- Connects a lantern's lifting crank to the plate that carries its globe.
- Datum: the crank's centre line.
- Crank: a straight 2.5 mm wire, level, with about 30 mm of straight length free.
- Plate: 0.38 mm sheet, its underside 1.9 mm above the datum. It is round: its flat begins 3.1 mm behind the datum in the middle and 4.6 mm behind it 10 mm to either side, and a slot 10.1 x 0.86 mm lies about 10.3 mm behind it. Room above the plate begins about 9.5 mm behind the datum, where the globe's glass foot ends, and ends 14 mm behind it.
- Motion: turns about 50° on the wire each time the lantern is lit, and further when the globe is tipped out.
- Force: 12 N upward in normal use, up to 45 N if the user pushes hard against a stuck globe. Downward, up to about 20 N if the lever is pressed on past closed, where the plate has to stop it by resting on the burner.
- It must go onto a crank that is already closed at both ends.
- Warm, outdoors, no lubrication. 200,000 yearly.

Because the crank can't be threaded through a finished eye, the strap arrives open and is curled round the wire on the lantern. That asks for soft sheet: DC01 steel, 0.46 mm thick, blanked, bent to a Z and tinned.

The curl runs three quarters of a turn with a 2.8 mm bore, which leaves about 0.16 mm a side round the wire. It is 20 mm wide, so the plate can't rock sideways much, and still fits the straight part of the crank.

From the curl a flat leg lies against the plate's underside, so lifting presses the two together at the front of the plate's flat. At 8.5 mm the strap narrows to a 10 mm tab, which turns up through the slot at 10.5 mm and is flattened on the plate.

The tab alone would hold only against lifting. The leg lies ahead of the slot and the tab behind it, so when the lever is pushed up past closed, the strap would swing down in its slot and the lever overrun by about 15°. So two 2 mm spot welds join leg and plate, 6 mm behind the datum and 12 mm apart. They are made once the tab is flattened, before the globe goes in and the curl is closed. The upper electrode is a flat copper block no wider than the globe's glass foot: it passes the plate's rim, and leaves the welds flat on top, where that foot stands.

Even without the tab's help, the two welds together see 45 × 3.6 / 2.4 = 68 N in the hardest lift, and 20 × 9.7 / 3.7 = 52 N when the lever is pressed on past closed. Each would tear out of the plate at about π × 2 × 0.38 × 160 = 380 N, which leaves ample room for peeling.

The weak spot is the overhang before the plate's flat begins, 3.1 mm in the middle and 4.6 mm at the strap's edges, or 3.6 mm on average. At 45 N it sees 45 × 3.6 / 0.71 = about 230 MPa, which may be past this steel's yield, so that load should be tried. So should 20 N downward, which bends the leg from the welds at 20 × 6 / 0.71 = about 170 MPa, and more close beside them.

The model, in OpenSCAD:

```openscad
// Hinge strap. After fitting, its tab is flattened on the plate, its flat leg is
// spot-welded under the plate and its front leg is curled round the crank.

$fn = 96;

T = 0.38;
COLLAR_Z = 54;
COLLAR_H = 16;
BURNER_Z = COLLAR_Z + COLLAR_H + T;
PLATE_Z = BURNER_Z + 3 * T;
PIVOT_Z = 80;
CRANK = 26.5;
CRANK_DROOP = 23;
PIN_Z = PIVOT_Z - CRANK * sin(CRANK_DROOP);
STRAP_W = 20;
STRAP_T = 0.46;
STRAP_LEG = 10.5;
STRAP_TAB_W = 10;
STRAP_BEND = 0.3;
STRAP_R = PLATE_Z - PIN_Z - STRAP_T;
STRAP_TAB = [STRAP_LEG + 2.5, STRAP_R + STRAP_T + T];

outside = STRAP_R + STRAP_T;
tab_y = STRAP_TAB[0];
tab_z = STRAP_TAB[1];

// Centres of the two bends, each with an inner and an outer radius
bend_out = STRAP_BEND + STRAP_T;
low_y = STRAP_LEG - bend_out;
low_z = STRAP_R + bend_out;
high_y = STRAP_LEG + STRAP_BEND;
high_z = tab_z - STRAP_BEND;

// Points of an arc round [y, z], from angle a to angle b
function arc(y, z, r, a, b) =
    let (n = ceil($fn * abs(b - a) / 360))
    [for (i = [0:n]) let (t = a + (b - a) * i / n) [y + r * cos(t), z + r * sin(t)]];

// The bends overlap in height, so the short straights between them run back down
module strap() {
    rotate([90, 0, 90])
        linear_extrude(height = STRAP_W, center = true)
            polygon(concat(
                arc(0, 0, STRAP_R, 0, -270),
                arc(low_y, low_z, bend_out, -90, 0),
                arc(high_y, high_z, STRAP_BEND, 180, 90),
                [[tab_y, tab_z], [tab_y, tab_z + STRAP_T]],
                arc(high_y, high_z, bend_out, 90, 180),
                arc(low_y, low_z, STRAP_BEND, 0, -90),
                arc(0, 0, outside, -270, 0)
            ));
}

// Narrow the tab
notch_w = STRAP_W - STRAP_TAB_W / 2;
notch_l = STRAP_LEG + 2;
notch_x = STRAP_TAB_W / 2 + notch_w / 2;
notch_y = STRAP_LEG - 2 + notch_l / 2;

module notches() {
    for (x = [notch_x, -notch_x])
        translate([x, notch_y, STRAP_LEG / 2])
            cube([notch_w, notch_l, STRAP_LEG], center = true);
}

difference() {
    strap();
    notches();
}
```
